A robot joint packs reducer, motor and bearings on one axis. This piece joins the reducer to the motor and fixes both in the arm's cast link.

Datum: the reducer's back face, positive toward the motor.

- Reducer: 70 mm outside, 39.6 mm bore to centre in; twelve M3 screws on a 64 mm circle run through it into the link.
- Link: 70 mm seat, with a shoulder at 4 mm and a 58.6 mm bore beyond.
- Bearing 20 x 27 x 4 from 1.5 mm.
- Shaft seal 22 x 26 x 2.5 from -2 to 0.5 mm, keeping grease from the motor.
- Stator 50 mm across: iron from 10 to 26 mm, windings from 7 to 29 mm. The rotor runs 0.5 mm inside it.
- Rear housing meets it at 32 mm, with a 50 mm spigot and three M2 screws on a 53.75 mm circle.
- Joint torque: 120 N m peak.
- 600 a year.

Rotor and stator run 0.5 mm apart, so the bearing seat and stator bore must share an axis. The piece is turned from 6061-T6, with both cut in one chucking. Aluminium also leads the motor's heat into the link.

- A 4 mm flange is clamped between reducer and link. At 120 N m each M3 screw would carry 120 / (12 × 0.032) = 313 N if friction gave nothing.
- The body is 57.5 mm, 0.55 mm clear of the link's bore all round. That leaves 3.7 mm of wall round the stator, just enough for the M2 threads.
- The stator slides into a 50.04 mm bore against a step at 10 mm, and is bonded.
- The bearing's seat has 0.02 mm of play for bonding, so no pressing force passes the balls.
- The pilot in the reducer carries an O-ring groove, which closes the grease's other way out.

The part in OpenSCAD (millimetres):

```openscad
// Large front housing.
//
// z starts at the joint's output face and rises toward the motor; the datum,
// the reducer's back face, lies at z = 26.

$fn = 192;
eps = 0.01;

CORD = 1;
BOND = 0.02;
SEAL = [4, 2.5];
PILOT_LENGTH = 2.5;
MOUNT_FLANGE = 4;
TIE_DEPTH = 8.5;  // of the tapped holes

d = 70;  // over the reducer
link_seat = 58.6;  // the link's bore round the motor
spline = 39.6;  // the reducer's bore, for both pilots
gear = 26;  // z of the reducer's back
mount_circle = 64;
mount_count = 12;
mount_clear = 3.4;
stator_d = 50;
stack = 22;  // over the windings
shaft = [20, 27];  // bore and outside of its bearings

body = link_seat - 1.1;
sleeve = shaft[0] + 2;  // of the brake's hub, and the seal's track
shoulder = gear + MOUNT_FLANGE;  // z where it bears on the link
front_bearing = gear + 1.5;
motor = gear + 7;
split = motor + stack + 3;  // z between front and rear housing
tie_circle = (body + stator_d) / 2;
tie_count = 3;
tie_d = 2;
seal_seat = front_bearing - 1;  // z of the web that the seal is pressed against from the reducer's side

lip = sleeve / 2 + 1;
seal = (sleeve + SEAL[0]) / 2;
seat = (shaft[1] + BOND) / 2;
stator = stator_d / 2 + 0.02;
floor_z = motor - 1;

module circle_of(d, count, z = 0, start = 0) {
    for (k = [0 : count - 1])
        rotate([0, 0, start + 360 * k / count])
            translate([d / 2, 0, z])
                children();
}

// The half section (r, z) of a round piece, counterclockwise, with a lead-in
// on every square outside corner that has room for one.
module section(points, lead = 0) {
    n = len(points);
    polygon([
        for (i = [0 : n - 1])
            let (
                b = points[i],
                u = b - points[(i + n - 1) % n],
                v = points[(i + 1) % n] - b,
                square_corner = cross(u, v) > 0 && abs(u * v) < 1e-6,
                room = min(norm(u), norm(v)) > 3 * lead
            )
            each (lead > 0 && square_corner && room
                ? [b - lead * u / norm(u), b + lead * v / norm(v)]
                : [b])
    ]);
}

// A pilot for the reducer's bore with its O-ring's groove, in rising z.
function ring_pilot(start) =
    let (r = spline / 2 - 0.02, root = spline / 2 - 0.8 * CORD)
    [
        [r, start], [r, start + 0.6],
        [root, start + 0.6], [root, start + 1.9],
        [r, start + 1.9], [r, start + PILOT_LENGTH]
    ];

module housing() {
    difference() {
        rotate_extrude()
            section([
                [seal, gear - PILOT_LENGTH],
                each ring_pilot(gear - PILOT_LENGTH),
                [d / 2 - 0.02, gear], [d / 2 - 0.02, shoulder],
                [body / 2, shoulder], [body / 2, split],
                [stator, split], [stator, motor + 3],
                [stator - 0.8, motor + 3], [stator - 0.8, floor_z],
                [seat, floor_z], [seat, front_bearing],
                [lip, front_bearing], [lip, seal_seat],
                [seal, seal_seat]
            ], 0.3);

        // mount screws
        circle_of(mount_circle, mount_count, gear - eps)
            cylinder(d = mount_clear, h = MOUNT_FLANGE + 2 * eps);

        // tie screws
        circle_of(tie_circle, tie_count, split - TIE_DEPTH, 60)
            cylinder(d = tie_d, h = TIE_DEPTH + eps);
    }
}

housing();
```
